We need a support that holds a hose conduit above a laser fibre's plug, so that no pull reaches the plug. 300 a year.

The origin is midway between two M6 threads, 20 mm apart along x, on a flat bracket top; z is up. The conduit's centre must be at x = 6, y = −45, z = 120, running vertically. Its clamp has an M8 stud, and the conduit's centre is 31 mm from the surface that the stud stands on.

The plug rises beside your part at x = 6, y = −41, up to 17 mm in radius, to z = 80.

Everything turns about a vertical axis at x = 0, y = 83. Above z = 50 stay more than 108 mm from that axis, since the robot's fork is there; below, 55 mm is enough. The conduit pulls with up to 63 N in any direction.

One bent plate can do this: a foot on the bracket and an upright leg beside the plug. I laser-cut it from 6 mm 5052-H32, which takes the 9 mm inside bend.

The clamp's 31 mm puts the leg's inner face at x = 37, which leaves 14 mm to the plug. The foot is 42 mm wide and takes both screws.

A straight leg would run into the fork, so it leans outward between about z = 20 and 56 and goes on 24 mm wide at y = −45. There it is about 122 mm from the turning axis; at z = 50 it still clears the limit, with 112 mm.

The stress is highest low in the leaning part, which is about 25 mm across there. The conduit's centre is √(34² + 30² + 89²) = 100 mm from the middle of that section, and twist stresses the plate about as much as bending does. So the worst pull gives 63 × 100 / (25 × 6² / 6) = 42 MPa, far below yield. A 9 mm hole at z = 120 takes the stud. The free corners are rounded to 6 mm.

CAD program (build123d, mm):

```python
"""Conduit stay. The brief's origin lies at x = -22, y = -45, z = 0 here."""

import math
from collections import namedtuple
from build123d import *

CLEARANCE = {3: 3.4, 4: 4.5, 5: 5.5, 6: 6.6, 8: 9, 10: 11, 12: 14, 16: 17.5}
LEAD_IN = 0.5
RIGHT = (1, 0, 0)
LEFT = (-1, 0, 0)
BACK = (0, 1, 0)
FRONT = (0, -1, 0)
UP = (0, 0, 1)
Holes = namedtuple("Holes", "kind face spots d depth through seat pitch", defaults=(False, None, None))
Bore = namedtuple("Bore", "face d depth fit lead", defaults=(True, LEAD_IN))
Notch = namedtuple("Notch", "face angle r out depth")
GAUGE_D = 6  # width of a notch


def face(origin, out):
    """A face through origin that looks along out; its own x is the part's x, or the part's y on side faces."""
    return Plane(origin, x_dir=BACK if out[0] else RIGHT, z_dir=out)


def clear(on, spots, screw, depth, seat=None):
    """Through holes for screws; seat is a counterbore or spot face (across, deep)."""
    return Holes("drill", on, spots, CLEARANCE[screw], depth, True, seat)


def tap_drill(d, pitch):
    return math.ceil(round((d - pitch) * 10, 3)) / 10


def spots_on(on, spots):
    return [on.location * Pos(x, y) for x, y in spots]


def notch_cutter(notch):
    """A slot with a round end, from the rim of a face inward."""
    with BuildPart(mode=Mode.PRIVATE) as slot:
        with BuildSketch(Plane(notch.face.location * Rot(0, 0, notch.angle))):
            with Locations(((notch.r + notch.out) / 2, 0)):
                SlotCenterToCenter(notch.out - notch.r, GAUGE_D)
        extrude(amount=-notch.depth)
    return slot.part


def machine(*features):
    """Cuts bores, holes and notches into the part that is being built."""
    cutters = []
    for f in features:
        if isinstance(f, Notch):
            cutters.append(notch_cutter(f))
            continue
        if isinstance(f, Bore):
            r = f.d / 2
            line, places = [(r + f.lead, 0), *[(r, -f.lead)] * bool(f.lead), (r, -f.depth)], [f.face.location]
        else:
            r, places = f.d / 2, spots_on(f.face, f.spots)
            line = [(f.seat[0] / 2, 0), (f.seat[0] / 2, -f.seat[1]), (r, -f.seat[1])] if f.seat else [(r, 0)]
            line.append((r, -f.depth))
            if f.kind in ("tap", "ream") and not f.through:  # the drill goes deeper than tap or reamer
                pilot, more = (tap_drill(f.d, f.pitch) / 2, 2 * f.pitch) if f.kind == "tap" else (r - 0.1, 1)
                line += [(pilot, -f.depth), (pilot, -f.depth - more)]
        tip = r / math.tan(math.radians(59)) if getattr(f, "kind", None) == "sink" else 0
        cutter = Solid.revolve(half_section([(0, 0), *line, (0, line[-1][1] - tip)]), 360, Axis.Z)
        cutters += [cutter.moved(place) for place in places]
    add(cutters, mode=Mode.SUBTRACT)


def half_section(points):
    """The face that is revolved about z, from (radius, z); a third number rounds that corner."""
    shape = Face(Wire.make_polygon([(p[0], 0, p[1]) for p in points]))
    for p in points:
        if len(p) > 2:
            shape = shape.fillet_2d(p[2], [shape.vertices().sort_by_distance((p[0], 0, p[1]))[0]])
    return shape


CONDUIT_D = 34
CONDUIT_CLAMP = (CONDUIT_D, 31)
FIBRE_XY = (-16, -86)
CONDUIT_END, STAY_T, STAY_BEND_R, STAY_WIDE, STAY_CORNER = (FIBRE_XY[0], FIBRE_XY[1] - 4, 120), 6, 9, 24, 6
STAY_X, STAY_FOOT, STAY_SCREWS = CONDUIT_END[0] + CONDUIT_CLAMP[1], (-42, -66, -24), [(-32, -45), (-12, -45)]  # its inner face; its foot: end, front, back
STAY_KNEE, STAY_CRANK = STAY_T + STAY_BEND_R, ((20, 46), (24, 56))  # where the bend ends; where the front edge and the back edge lean
STAY_HOLES = [clear(face((0, 0, STAY_T), UP), STAY_SCREWS, 6, STAY_T), clear(face((STAY_X, *CONDUIT_END[1:]), LEFT), [(0, 0)], 8, STAY_T)]


def stay_foot():
    end, front, back = STAY_FOOT
    with BuildSketch(mode=Mode.PRIVATE) as foot:
        Polygon((end, front), (STAY_X - STAY_BEND_R, front), (STAY_X - STAY_BEND_R, back), (end, back), align=None)
        fillet(foot.vertices().group_by(Axis.X)[0], STAY_CORNER)
    return foot.face()


def stay_leg():
    """Its x is the part's y, and its y the height."""
    _, y, eye = CONDUIT_END
    front, back = [[(low, STAY_KNEE), (low, z0), (y + side * STAY_WIDE / 2, z1), (y + side * STAY_WIDE / 2, eye + STAY_WIDE / 2)] for low, (z0, z1), side in zip(STAY_FOOT[1:], STAY_CRANK, (-1, 1))]
    with BuildSketch(mode=Mode.PRIVATE) as leg:
        Polygon(*back, *front[::-1], align=None)
        fillet(leg.vertices().sort_by(Axis.Y)[2:], STAY_CORNER)
    return leg.face()


with BuildPart() as stay:
    extrude(stay_foot(), amount=STAY_T, dir=UP)
    revolve(stay.faces().sort_by(Axis.X)[-1], Axis((STAY_X - STAY_BEND_R, 0, STAY_KNEE), FRONT), 90)
    extrude(face((STAY_X, 0, 0), RIGHT) * stay_leg(), amount=STAY_T, dir=RIGHT)
    machine(*STAY_HOLES)

result = stay.part
```
